In the base of a benchtop glass fermenter, a 150 W radiant heater with a reflector of 49 mm radius sits close behind the front-panel electronics, which need a wall against its heat and splashes. Measured from the heater's axis and the top of the floor, this wall has room from 63 to 75 mm in front, and along the side walls (217 mm apart inside) back to 31 mm; the cover's underside is 87 mm up, and each side wall has 4.5 mm holes 55 mm in front of the axis, at 21.5 and 65.5 mm. Three leads cross about 75 mm left and right of centre, 40 to 65 mm up, two of them hanging from the cover, which is lowered on last; we build 200 bases a year with one wall each.

The wall has to block the straight path from heater to electronics and still let three leads through. It carries no load, so 1.5 mm DC01 steel, laser-cut, bent and zinc-coated, is enough, and 200 a year need no press tool.

It is a shallow U, 217 mm wide, with 21 mm flanges against the side walls. Each flange has two 5.4 mm holes for M4 clinch nuts, so the screws go in from outside and nobody holds a nut. The holes lie 12 mm from the wall's front face, which keeps the nuts off the bend.

The wall is 84 mm high and stays 1.5 mm clear of floor and cover, so it cannot hold the cover open. Two 40 mm notches are open at the top, and the cover's leads drop in as it closes. They start 55 mm from centre, outside the reflector's 49 mm, so the part facing the heater is unbroken. The 20 mm strip below them keeps the flanges joined to the wall.

The part in OpenSCAD (millimetres):

```openscad
// Bulkhead. The heater's axis is at x = y = 0 and the front is toward -y; the top of the floor is at z = 16.5.

$fn = 96;

SHEET = 1.5;
BEND_R = 3;
BASE_W = 220;
DECK_Z = 105;
INNER_X = BASE_W / 2 - SHEET;
BULKHEAD_SCREWS = [[-55, 82], [-55, 38]];
BULKHEAD_Y = -67;
LEAD_X = 75;
FLANGE = 21;
HEIGHT = 84;
eps = 0.01;

// A flat shape from y0 to y1, with its two corners at y0 rounded.
module outline(half_width, y0, y1, radius) {
    hull() {
        for (s = [-1, 1])
            translate([s * (half_width - radius), y0 + radius])
                circle(radius);
        translate([-half_width, y0 + radius])
            square([2 * half_width, y1 - y0 - radius]);
    }
}

module fold() {
    translate([0, 0, 60])
        linear_extrude(HEIGHT, center = true)
            difference() {
                outline(INNER_X, BULKHEAD_Y, BULKHEAD_Y + FLANGE, BEND_R);
                outline(INNER_X - SHEET, BULKHEAD_Y + SHEET, BULKHEAD_Y + FLANGE + 1, BEND_R - SHEET);
            }
}

// A hole that enters against the z axis.
module hole(d, depth) {
    translate([0, 0, -depth - eps])
        cylinder(d = d, h = depth + eps + 0.5);
}

module window(size, radius = 1, depth = 2 * SHEET) {
    linear_extrude(2 * depth, center = true)
        offset(r = radius)
            square([size[0] - 2 * radius, size[1] - 2 * radius], center = true);
}

// Places children on the right side, then on the left, facing outward.
module sides(points, x) {
    for (s = [1, -1], p = points)
        translate([s * x, p[0], p[1]])
            rotate([0, s * 90, 0])
                children();
}

difference() {
    fold();
    sides(BULKHEAD_SCREWS, INNER_X)
        hole(5.4, SHEET);
    for (x = [-LEAD_X, LEAD_X])
        translate([x, BULKHEAD_Y, DECK_Z])
            rotate([90, 0, 0])
                window([40, 134], 8);
}
```
